- This part bolts a servo motor to its machine and carries the shaft's front bearing. Datum: motor axis, mounting face z = 0, z rearward.
- Machine: 80 mm square face, 70 h7 pilot 3 mm high, four M6 screws on a 90 mm circle at 45°, inserted from behind.
- Bearing: 47 mm outside, z = 4 to 18, put in from the front. Its inner ring, 28.6 mm across, turns. It comes pressed on the rotor, which is 35 mm across and passes through this part first.
- Clamping cap: 65.2 mm across, reaching back to z = 6. Three M3 screws on a 57 mm circle, at 0° and ±120°, end at z = 11.5.
- Frame: joint face z = 14, bore 73 JS7, sealed with a 1.5 mm O-ring. Four M4 bolts at (35, 21) and its quarter turns end at z = 7.8.
- The potted winding starts at z = 20.8.
- Loads: 590 N radial and 207 N axial at the bearing, 7.1 N m.
- 20,000 a year, IP55 at the frame joint.

Pilot, bearing bore and frame spigot must share one axis, while most of the rest can stay as cast. That suits an A380 die casting with 0.5 mm left on the turned faces.

The square plate is 8 mm thick. Behind it the body narrows at the corners, so the M6 heads bear on the plate.

The bearing sits against a step of 41 mm bore, which touches only the outer ring. The recess floor is at z = 6.25, so the ring stands 2.25 mm proud and the cap can clamp it. Behind its chamfer the seat is still 11.25 mm long: 590 N over 47 × 11.25 mm is about 1.1 MPa.

A hub with a 3.5 mm wall carries that seat. Pockets from the rear lighten the space round it and leave three ribs, one behind each M3 thread. The spigot is 72.95 mm in diameter and 5 mm long, with the O-ring groove in it. The M4 threads are 9 mm deep, and the bolts use 6.2 mm of them.

CAD program (build123d, mm):

```python
"""Front flange."""

import functools
import math
from build123d import *

SQUARE = 80
FRAME_AT = 14
CHANNEL = 26  # from the middle planes to the walls of the corner channels
CHANNEL_R = 6
EDGE_R = 2
STOCK = 0.5  # left on the castings' turned faces
LEAD_IN = 0.5
EAR = (35, 21)  # the tie bolts lie in four of the eight ears beside the channels; the other four, at COVER_SCREWS, take no screw in this part
TIE_ANGLE = math.degrees(math.atan2(EAR[1], EAR[0]))
EAR_R = math.hypot(*EAR)
TIE_THREAD = 9  # blind threads run three pitches past the longest screw
PITCH = {2: 0.4, 3: 0.5, 4: 0.7}
FLANGE_T = 8
FLANGE_R = 6
FLANGE_DRAFT = 1.5
PILOT_D = 70
PILOT_H = 3
MOUNT_CIRCLE = 90
MOUNT_HOLE = 7
RECESS_D = 65.5
FRONT_HUB_D = 54
FRONT_HUB_AT = 20
FRONT_SHOULDER_D = 41
FRONT_WEB_AT = 9
FLANGE_CORE, FLANGE_CORE_DEPTH = (36.4, 14.4), 11  # cored holes beside the ears
SPIGOT_L = 5
SPIGOT_WALL = 3.2
SPIGOT_PLAY = 0.05
GROOVE_DEPTH = 1.2
GROOVE_W = 2
GROOVE_FROM = 1.3
CAP_CIRCLE = 57
CAP_THREAD = 7.5
CAP_SKIRT = 2
CAP_NIP = 0.25  # the skirt stays this clear of the recess's floor, so that the cap clamps the outer ring
FRONT_BEARING = (20, 47, 14, 28.6)  # 6204 2RS C3
FRONT_BEARING_AT = 4
FRAME_FRONT_BORE = 73
LOW = (Align.CENTER, Align.CENTER, Align.MIN)
HIGH = (Align.CENTER, Align.CENTER, Align.MAX)


def slope(degrees):
    return math.tan(math.radians(degrees))


def polar(radius, degrees):
    return radius * math.cos(math.radians(degrees)), radius * math.sin(math.radians(degrees))


def around(radius, count, first=0):
    return [polar(radius, first + 360 * k / count) for k in range(count)]


TIE_BOLTS = around(EAR_R, 4, TIE_ANGLE)
COVER_SCREWS = around(EAR_R, 4, -TIE_ANGLE)
FLANGE_CORES = [spot for hand in (-1, 1) for spot in around(math.hypot(*FLANGE_CORE), 4, hand * math.degrees(math.atan2(*FLANGE_CORE[::-1])))]
MOUNT_HOLES = around(MOUNT_CIRCLE / 2, 4, 45)
CAP_SCREWS = around(CAP_CIRCLE / 2, 3)
FRONT_SEAT_AT = FRONT_BEARING_AT + FRONT_BEARING[2]
RECESS_AT = FRONT_BEARING_AT + CAP_SKIRT + CAP_NIP


def turned(*points):
    """A half section of (radius, z) points, to revolve about z."""
    with BuildSketch(Plane.XZ, mode=Mode.PRIVATE) as section:
        with BuildLine():
            Polyline(*points, close=True)
        make_face()
    return section.sketch


def drafted(sketch, height, angle, start=0.0):
    """The sketch raised from z = start, its walls leaning in by the draft angle."""
    with BuildPart(mode=Mode.PRIVATE) as prism:
        extrude(Pos(0, 0, start) * sketch, height, dir=(0, 0, 1))
        draft(prism.faces().filter_by(Plane.XY, reverse=True), Plane.XY.offset(start), angle)
    return prism.part


def body_outline(inset=0.0, edge=EDGE_R):
    """The body's section: four flats, and a channel at each corner."""
    half, wall = SQUARE / 2 - inset, CHANNEL - inset
    with BuildSketch(mode=Mode.PRIVATE) as outline:
        Rectangle(2 * half, 2 * wall)
        Rectangle(2 * wall, 2 * half)
        fillet(outline.vertices().sort_by_distance((0, 0, 0))[:4], CHANNEL_R + inset)
        fillet(outline.vertices().sort_by_distance((0, 0, 0))[-8:], edge)
    return outline.sketch


def drill_depth(size, thread):
    return round(thread + 1.6 * PITCH[size], 1)


@functools.cache
def tapped_hole(size, thread):
    """A blind tapped hole from z = 0 down: countersink, thread, tap drill and its point."""
    core, deep = (size - PITCH[size]) / 2, drill_depth(size, thread)
    with BuildPart(mode=Mode.PRIVATE) as hole:
        revolve(turned((0, 0), (size / 2 + 0.2, 0), (size / 2, -0.2), (size / 2, -thread), (core, -thread), (core, -deep), (0, -deep - core * slope(20))), Axis.Z)
    return hole.part


def spigot_outline(bore, face, way):
    """A spigot for that bore with its O-ring groove and lead-in, from the joint face outward."""
    r, floor = (bore - SPIGOT_PLAY) / 2, bore / 2 - GROOVE_DEPTH
    steps = [(r, 0), (r, GROOVE_FROM), (floor, GROOVE_FROM), (floor, GROOVE_FROM + GROOVE_W), (r, GROOVE_FROM + GROOVE_W), (r, SPIGOT_L - LEAD_IN), (r - 2 * LEAD_IN, SPIGOT_L + LEAD_IN)]
    return [(radius, face + way * z) for radius, z in steps]


@functools.cache
def front_flange_casting():
    seat, bottom = RECESS_AT - STOCK, FRONT_SEAT_AT - STOCK
    spigot, tip = FRAME_FRONT_BORE / 2, FRAME_AT + SPIGOT_L
    with BuildPart() as casting:
        with BuildSketch(Plane.XY.offset(-STOCK)):
            RectangleRounded(SQUARE, SQUARE, FLANGE_R)
        extrude(amount=FLANGE_T + STOCK, taper=FLANGE_DRAFT)
        add(drafted(body_outline(), FRAME_AT + 2 * STOCK, FLANGE_DRAFT, -STOCK))
        revolve(turned((0, -PILOT_H - STOCK), (PILOT_D / 2 + 0.3, -PILOT_H - STOCK), (PILOT_D / 2 + STOCK, -STOCK), (spigot + 0.6, FRAME_AT), (spigot + 0.35, tip), (0, tip)), Axis.Z)
        with BuildSketch(mode=Mode.PRIVATE) as pocket:  # leaves the bearing hub and three screw ribs
            Circle(spigot - SPIGOT_WALL)
            Circle(FRONT_HUB_D / 2, mode=Mode.SUBTRACT)
            with PolarLocations(CAP_CIRCLE / 2, 3):
                Rectangle(14, 6, mode=Mode.SUBTRACT)
            fillet(pocket.vertices(), 2)
        with BuildPart(mode=Mode.PRIVATE) as pockets:
            add([drafted(sector, tip - FRONT_WEB_AT, 3) for sector in pocket.faces()])
            fillet(pockets.edges().group_by(Axis.Z)[-1], 0.8)
        with Locations(Pos(0, 0, tip) * Rot(180, 0, 0)):
            add(pockets.part, mode=Mode.SUBTRACT)
        with Locations((0, 0, tip)):
            Cone(FRONT_HUB_D / 2, FRONT_HUB_D / 2 - 0.2, FRONT_HUB_AT - tip, align=LOW)
        revolve(turned((0, -PILOT_H - STOCK), (RECESS_D / 2 - 0.25, -PILOT_H - STOCK), (RECESS_D / 2 - 0.75, seat), (FRONT_BEARING[1] / 2 - 0.25, seat), (FRONT_BEARING[1] / 2 - 0.85, bottom),
                       (FRONT_SHOULDER_D / 2 - 0.25, bottom), (FRONT_SHOULDER_D / 2 - STOCK, FRONT_HUB_AT), (0, FRONT_HUB_AT)), Axis.Z, mode=Mode.SUBTRACT)
        with Locations(*[(x, y, -STOCK) for x, y in MOUNT_HOLES]):
            Cone(MOUNT_HOLE / 2 - 0.25, MOUNT_HOLE / 2 - 0.75, FLANGE_T + STOCK, align=LOW, mode=Mode.SUBTRACT)
        with Locations(*[(x, y, FRAME_AT + STOCK) for x, y in COVER_SCREWS]):  # cores out the idle ears
            Cone(2, 2.6, FLANGE_CORE_DEPTH, align=HIGH, mode=Mode.SUBTRACT)
        with Locations(*[(x, y, FRAME_AT + STOCK) for x, y in FLANGE_CORES]):
            Cone(1.3, 1.75, FLANGE_CORE_DEPTH, align=HIGH, mode=Mode.SUBTRACT)
        with Locations(*[(x, y, FRAME_AT + STOCK) for x, y in TIE_BOLTS]):
            Cone(1.1, 1.5, FLANGE_CORE_DEPTH, align=HIGH, mode=Mode.SUBTRACT)
    return casting.part


FLANGE_PILOT = [(SQUARE, 0), (PILOT_D / 2, 0), (PILOT_D / 2, LEAD_IN - PILOT_H), (PILOT_D / 2 - LEAD_IN, -PILOT_H)]
FLANGE_BORE = [(RECESS_D / 2 + 0.3, -PILOT_H), (RECESS_D / 2, 0.3 - PILOT_H), (RECESS_D / 2, RECESS_AT), (FRONT_BEARING[1] / 2 + LEAD_IN, RECESS_AT),
               (FRONT_BEARING[1] / 2, RECESS_AT + LEAD_IN), (FRONT_BEARING[1] / 2, FRONT_SEAT_AT),
               (FRONT_SHOULDER_D / 2, FRONT_SEAT_AT), (FRONT_SHOULDER_D / 2, FRONT_HUB_AT + 1)]

with BuildPart() as flange:
    add(front_flange_casting())
    revolve(turned(*FLANGE_PILOT, *FLANGE_BORE, (FRONT_HUB_D / 2, FRONT_HUB_AT + 1), *spigot_outline(FRAME_FRONT_BORE, FRAME_AT, 1)[::-1], (SQUARE, FRAME_AT)), Axis.Z, mode=Mode.INTERSECT)
    with Locations(*MOUNT_HOLES):
        Cylinder(MOUNT_HOLE / 2, FLANGE_T, align=LOW, mode=Mode.SUBTRACT)
    with Locations(*[(x, y, FRAME_AT) for x, y in TIE_BOLTS]):
        add(tapped_hole(4, TIE_THREAD), mode=Mode.SUBTRACT)
    with Locations(*[Pos(x, y, RECESS_AT) * Rot(180, 0, 0) for x, y in CAP_SCREWS]):
        add(tapped_hole(3, CAP_THREAD), mode=Mode.SUBTRACT)

result = flange.part
```
